- Connects an electric actuator to a pair of steel lugs. One is used at each end, on a platform that tilts through 50° under load.
- Actuator eye: 32 wide, bored for a 16 mm pin.
- Lugs: 8 thick, reamed to 16, inner faces 33 apart, outer faces 49 apart.
- Thrust: up to 12,000 N, always across the pin. Nothing pushes along it.
- The joint turns slowly, some dozens of times a day, with grit about and little grease.
- It must go in from one side and come out again in the workshop with hand tools.
- 1,200 a year.

A headed pin with a circlip goes in from one side and needs only pliers to remove. It is turned from C45: 15.96 in diameter, with a head 21 across and 3 thick.

The eye loads it between two lugs. Taking half the thrust at 12.5 mm from the middle of a lug, bending is 6,000 x 12.5 / 402 mm³ = 187 MPa. Shear over two sections is only 30 MPa. Bending therefore sets the steel.

From head to groove it measures 49.6, which leaves 0.6 over the lugs' 49 so the circlip is never clamped. The groove is 15.2 in diameter and 1.1 wide, and lies outside the lugs, away from the bending. The tip is chamfered by 0.5 to find the holes.

Grit and little grease would wear a soft pin, so the surface is induction-hardened and ground.

CAD program (OpenSCAD, mm):

```openscad
// Tilt pin.

$fn = 96;

LUG_T = 8;
SIDE_PLAY = 0.5;  // beside an eye between lugs that are welded on a spacer
END_PLAY = 0.6;  // along its pin
TILT_UNIT_PIN = 16;
TILT_UNIT_EYE = 32;

TILT_LUG_X = TILT_UNIT_EYE / 2 + SIDE_PLAY;  // the lugs' inner faces, from the actuator's middle
d = TILT_UNIT_PIN;
grip = 2 * (TILT_LUG_X + LUG_T) + END_PLAY;

// DIN 471: groove, thickness
groove = 15.2;
t = 1;

r = d / 2 - 0.02;
head = d / 2 + 2.5;
end = -grip - t - 2.1;

// A round body about z from its half section, [radius, z] by [radius, z].
module turned(profile) {
    rotate_extrude()
        polygon(profile);
}

turned([
    [0, end],
    [r - 0.5, end],
    [r, end + 0.5],
    [r, -grip - t - 0.1],
    [groove / 2, -grip - t - 0.1],
    [groove / 2, -grip],
    [r, -grip],
    [r, 0],
    [head, 0],
    [head, 2.5],
    [head - 0.5, 3],
    [0, 3]
]);
```
